The front casters of a robot hang on a steel cross beam that rocks 2° each way about a fixed pin, and this piece is the beam's bearing housing. The pin has a diameter of 16 mm and spans a fork with faces 56 mm apart. Two bought plain bushes run on it, each 18 mm outside and 16 mm long, plus a flange 24 mm wide and 1 mm thick. The beam is a hollow section 40 mm wide along the pin and 30 mm high, with 2.5 mm walls. When both casters strike a sill, the housing takes 2.4 kN upward and a moment of 280 N m that tries to tilt it on the pin. Make 300 a year.

Tilt is the hard load, so the bushes should stand as far apart as the fork allows. With two 1 mm flanges and 1 mm of end play, the housing is 56 − 3 = 53 mm long. The bushes' middles are then 37 mm apart.

The moment gives 280/0.037 = 7.6 kN on each bush, and half the upward load adds 1.2 kN. Over 16 × 16 mm that is 34 MPa, well within a lined bronze bush.

The outside is 24 mm, equal to the bush flanges, and it leaves 3 mm of beam wall above and below. The wall round the 18 mm bore is 3 mm. The sleeve stands 6.5 mm out of the beam on each side, which gives room for a weld all round.

It is faced from thick-walled S235 tube. The bore is reamed after welding, because the heat would distort a finished seat.

CAD program (CadQuery, mm):

```python
"""Rocker sleeve."""

import cadquery as cq

THICK = 4
ROCKER_SLEEVE_D, ROCKER_BUSH, ROCKER_BUSH_FLANGE, ROCKER_END_PLAY = 24, (18, 16), 1, 1
BULKHEAD_Y = 218
BULKHEAD_FOOT_Y = 278
BULKHEAD_FACE = BULKHEAD_Y + THICK
FORK_W = BULKHEAD_FOOT_Y - BULKHEAD_FACE
ROCKER_SLEEVE_L = FORK_W - ROCKER_END_PLAY - 2 * ROCKER_BUSH_FLANGE


def ring_outline(bore, d, length, edge=0.3):
    a, b = bore / 2, d / 2
    return [(a + edge, 0), (b - edge, 0), (b, edge), (b, length - edge), (b - edge, length), (a + edge, length), (a, length - edge), (a, edge)]


outline = ring_outline(ROCKER_BUSH[0], ROCKER_SLEEVE_D, ROCKER_SLEEVE_L, 0.5)

result = cq.Workplane("XZ").polyline(outline).close().revolve(360, (0, 0, 0), (0, 1, 0))
```
